Front end of a 35 mm motor: it bolts the motor to the machine, holds the front bearing and carries a fixed magnet. z = 0 is the mounting face, rearward positive; angles are from the plus terminal.

- Machine: six M2.5 screws on a 26 mm circle, one at 0°, reaching 3.5 mm in.
- Bearing: 13 mm diameter, 5 mm wide. It must stand 1 mm proud as the pilot. Its inner ring turns.
- Housing: 31 mm bore with a shoulder at z = 6.5. A 1.5 mm pin comes in radially at −90°, z = 3, down to 12.7 mm radius.
- Magnet: front face at z = 15, on a tube with a 9.03 mm spigot from z = 5 to 15. A 2 × 6 mm pin at 8.5 mm radius, 55°, stands 2 mm into the magnet. Nothing here may bridge its poles.
- Winding: a spinning cup of 24.3 mm bore, from z = 7.3 back.

Loads: 31 N radially on the bearing, 110 N rearward, 1.2 N·m. Volume: 30,000 a year.

Steel against the magnet's end would short its poles, so the flange is 6061-T6, turned. The fits and the mounting face are cut in one chucking, which keeps pilot, magnet and housing concentric.

- The disc is 30.98 mm across and 6.5 mm thick and lands on the housing's shoulder.
- The bearing seat is 13.02 mm and 4 mm deep, so the bearing stands out 1 mm. An 11 mm relief behind it keeps the inner ring free. The 110 N goes into the seat's floor.
- The hub is 23.4 mm across and reaches into the cup with 0.45 mm of clearance, up to the magnet at z = 15. Its 9.0 mm bore grips the tube with 0.03 mm of interference.
- The screw holes have 4.1 mm of full thread in a 5 mm drilling, blind, so no chip or screw reaches the winding.
- The radial pin hole lies midway between two screw holes.
- The magnet pin's hole is 4.5 mm deep, 0.5 mm more than the pin needs.

CAD program (build123d, mm):

```python
"""Flange."""

import math
from build123d import *

LEAD_IN = 0.3
DRAFT = 1
NOSE_D = 34.6
LOCK_D, LOCK_L, LOCK_Z, LOCK_SUNK = 1.5, 4, 3, 0.6  # spring pin; the flange is turned in its seat until the two holes meet, and they are sized through both
POLE_PIN_D, POLE_PIN_L, POLE_PIN_OUT, POLE_PIN_R, POLE_PIN_ROOM = 2, 6, 2, 8.5, 0.5
FLANGE_D, FLANGE_T, HUB_D = 31, 6.5, 23.4
CASE_PLAY = 0.02  # the flange slides in on retaining compound; at 100 C it strains the housing to 140 MPa at most
MOUNT_HOLES, MOUNT_PCD, MOUNT_THREAD, MOUNT_PITCH, MOUNT_DEPTH = 6, 26, 2.5, 0.45, 5
MAGNET_Z = 15
TUBE_SEAT = 9
BEARING_D, BEARING_W, PILOT = 13, 5, 1
SEAT_D = BEARING_D + CASE_PLAY  # the outer ring is bonded and the inner one slides on the shaft: of 0.013 to 0.02 of radial play (MC5) only -30 C takes any, 0.005
RELIEF_D, RELIEF_L = 11, 0.6  # the seat bears on the outer ring only
FRONT_SEAT_Z = BEARING_W - PILOT
BRUSH_ANGLE = 55


def polar(r, angle, z=0):
    return Vector(r * math.cos(math.radians(angle)), r * math.sin(math.radians(angle)), z)


def taper(length, degrees=DRAFT):
    return length * math.tan(math.radians(degrees))


def half_section(*corners):
    """The sketch of a round piece, from its (radius, z) corners."""
    with BuildSketch(Plane.XZ) as section:
        with BuildLine():
            Polyline(*corners, close=True)
        make_face()
    return section.sketch


def drilled(d, depth):
    """The sketch of a blind hole with its 118 degree point, from z = 0 upward."""
    return half_section((0, 0), (d / 2, 0), (d / 2, depth), (0, depth + taper(d / 2, 31)))


LOCK_DEPTH = FLANGE_D / 2 - (NOSE_D / 2 - LOCK_SUNK - LOCK_L) + 0.5
MOUNT_TAPPED = MOUNT_DEPTH - 2 * MOUNT_PITCH
POLE_PIN_DEPTH = POLE_PIN_L - POLE_PIN_OUT + POLE_PIN_ROOM

c, r, seat, hub, bore = LEAD_IN, (FLANGE_D - CASE_PLAY) / 2, SEAT_D / 2, HUB_D / 2, TUBE_SEAT / 2
with BuildPart() as tapped:
    revolve(drilled(MOUNT_THREAD - MOUNT_PITCH, MOUNT_DEPTH), Axis.Z)
    Cylinder(MOUNT_THREAD / 2, MOUNT_TAPPED, align=(Align.CENTER, Align.CENTER, Align.MIN))
with BuildPart() as lock_hole:
    revolve(drilled(LOCK_D, LOCK_DEPTH), Axis.Z)
with BuildPart() as pole_hole:
    revolve(drilled(POLE_PIN_D, POLE_PIN_DEPTH), Axis.Z)
with BuildPart() as flange:
    revolve(half_section((seat + c, 0), (r - c, 0), (r, c), (r, FLANGE_T - 2 * c), (r - 2 * c, FLANGE_T), (hub, FLANGE_T), (hub, MAGNET_Z - c), (hub - c, MAGNET_Z),
                         (bore, MAGNET_Z), (bore, FRONT_SEAT_Z + RELIEF_L), (RELIEF_D / 2, FRONT_SEAT_Z + RELIEF_L), (RELIEF_D / 2, FRONT_SEAT_Z),
                         (seat, FRONT_SEAT_Z), (seat, c)), Axis.Z)
    with PolarLocations(MOUNT_PCD / 2, MOUNT_HOLES):
        add(tapped.part, mode=Mode.SUBTRACT)
    with Locations(Plane((0, -r, LOCK_Z), z_dir=(0, 1, 0))):
        add(lock_hole.part, mode=Mode.SUBTRACT)
    with Locations(Plane(polar(POLE_PIN_R, BRUSH_ANGLE, MAGNET_Z), z_dir=(0, 0, -1))):
        add(pole_hole.part, mode=Mode.SUBTRACT)

result = flange.part
```
